- Matches a grinder's vacuum chuck to wafers of 200, 150, 125 or 100 mm, by finger and without tools. Its setting must be readable from above. 50 a year.
- It sits in a radial bore of the turning table; radii are from the table's axis. The bore is 8 mm, from radius 48 to 148. A 5 mm vacuum duct enters its inner end.
- Three 3 mm holes lead up from it to the chuck's outer zones, at radius 54.25, 64 and 82.75. The smaller the wafer, the more of them are shut, outermost first.
- A ring round the table, radius 148 to 152, has a slot 6.4 mm wide, open below, over the bore. Its sprung 2.5 mm ball stands out 0.8 mm, 10 mm above the bore's axis.
- A fixed deck begins at radius 175; a cover lies 19 mm below the axis.
- Vacuum, then water and air up to 5 bar; slurry outside; 300 rpm.

Four sizes and three holes suit a hollow plug with four settings. Ports of 3 mm are drilled in four rows, a quarter turn apart: three, two, one and none. The 4.2 mm bore feeds them from the duct.

PEEK takes up hardly any water, so the plug keeps its 0.06 mm play in the bore, and it slides there without grease. It is turned against a centre, being 119 mm long and only 7.94 mm thick. An O-ring at radius 140 seals it from the slurry.

A 6 mm neck lies in the ring's slot. The shoulder behind it holds the plug when air pushes outward with 0.5 MPa × 50 mm² = 25 N.

The fluted knob is 26 mm across and ends at radius 167, 8 mm short of the deck. The ball drops 0.5 mm into one of four holes in its face. One to four dimples on its rim count the open zones, with the middle one always open.

The part in FreeCAD (millimetres):

```python
"""Zone selector. A hollow plug in the table's gallery; z is the table's radius. Each quarter turn shuts off one more ring of the chuck, for wafers of 200, 150, 125 and 100.
A finger rolls its knob in the gap between frame ring and deck. The dimples on top count the open zones, and a ball clicks into one of four holes."""

import math
import FreeCAD as App
import Part
from FreeCAD import Vector

Z = Vector(0, 0, 1)


def span(size, middle=0):
    return middle - size / 2, middle + size / 2


def mid(ends):
    return (ends[0] + ends[1]) / 2


def polar(r, angle, z=0):
    return Vector(r * math.cos(math.radians(angle)), r * math.sin(math.radians(angle)), z)


def circle_of(count, d, z, start=0):
    return [polar(d / 2, start + k * 360 / count, z) for k in range(count)]


ZONES = (0, 93, 103, 114, 122, 134, 146, 185, 204)  # porous and dense in turn, for wafers of 100, 125, 150 and 200
FEEDS_R = [mid(ZONES[k:k + 2]) / 2 for k in (2, 4, 6)]
SELECTOR_D, SELECTOR_BORE, SELECTOR_R, SELECTOR_NECK_D = 8, 4.2, (48, 147.9), 6
KNOB_D, KNOB_R, KNOB_FLUTES, FLUTE_D, INDEX_D, INDEX_PITCH, DETENT_R = 26, (152.3, 167), 8, 6, 2, 3.2, 10
SELECTOR_SEAL, SELECTOR_SEAL_R = (5.5, 1.5), 140
FEED_D = 3


def lathed(start, outside, edge=1):
    """A turned body from z = start, outside in steps of (diameter, the z where it ends).
    Every proud edge has a chamfer: edge."""
    starts = [start] + [z for d, z in outside]
    ring = [Vector(d / 2, 0, z) for (d, z1), z0 in zip(outside, starts) for z in (z0, z1)]
    ring += [Vector(0, 0, outside[-1][1]), Vector(0, 0, start)]
    profile = []
    for before, p, after in zip(ring[-1:] + ring, ring, ring[1:] + ring[:1]):
        proud = p.x > 0 and (p - before).cross(after - p).y < 0
        profile += [p + (q - p).normalize() * edge for q in (before, after)] if proud else [p]
    return Part.Face(Part.makePolygon(profile + profile[:1])).revolve(Vector(0, 0, 0), Z, 360)


def drill(body, points, way, d, depth):
    for p in points:
        body = body.cut(Part.makeCylinder(d / 2, depth, p, way))
    return body


def lead_in(body, points, way, d, size=0.5):
    """Chamfers the mouths of holes."""
    for p in points:
        body = body.cut(Part.makeCone(d / 2 + size, d / 2, size, p, way))
    return body


(inner, outer), (root, cord) = SELECTOR_R, SELECTOR_SEAL
plug, groove, zones = SELECTOR_D - 0.06, span(cord + 0.5, SELECTOR_SEAL_R), len(FEEDS_R) + 1

selector = lathed(inner, [(plug, groove[0]), (root, groove[1]), (plug, outer), (SELECTOR_NECK_D, KNOB_R[0]), (KNOB_D, KNOB_R[1])], edge=0.3)
selector = selector.rotated(Vector(0, 0, 0), Z, 90 - 180 / KNOB_FLUTES)  # the seam lies in a flute, clear of the holes
selector = drill(selector, [Z * inner], Z, SELECTOR_BORE, FEEDS_R[-1] + FEED_D - inner)
selector = lead_in(selector, [Z * inner], Z, SELECTOR_BORE, 0.3)
for turns in range(zones):
    up = polar(1, 180 + 90 * turns)
    selector = drill(selector, [Z * r for r in FEEDS_R[:zones - 1 - turns]], up, FEED_D, SELECTOR_D)
    dimples = [up * (KNOB_D / 2) + Z * (mid(KNOB_R) + (k - (zones - turns - 1) / 2) * INDEX_PITCH) for k in range(zones - turns)]
    selector = drill(selector, dimples, up * -1, INDEX_D, 1)
selector = drill(selector, circle_of(zones, 2 * DETENT_R, KNOB_R[0]), Z, INDEX_D, KNOB_R[1] - KNOB_R[0])
selector = drill(selector, circle_of(KNOB_FLUTES, KNOB_D + FLUTE_D / 2, KNOB_R[0], 180 / KNOB_FLUTES), Z, FLUTE_D, KNOB_R[1] - KNOB_R[0])

result = selector.removeSplitter()
Part.show(result)
```
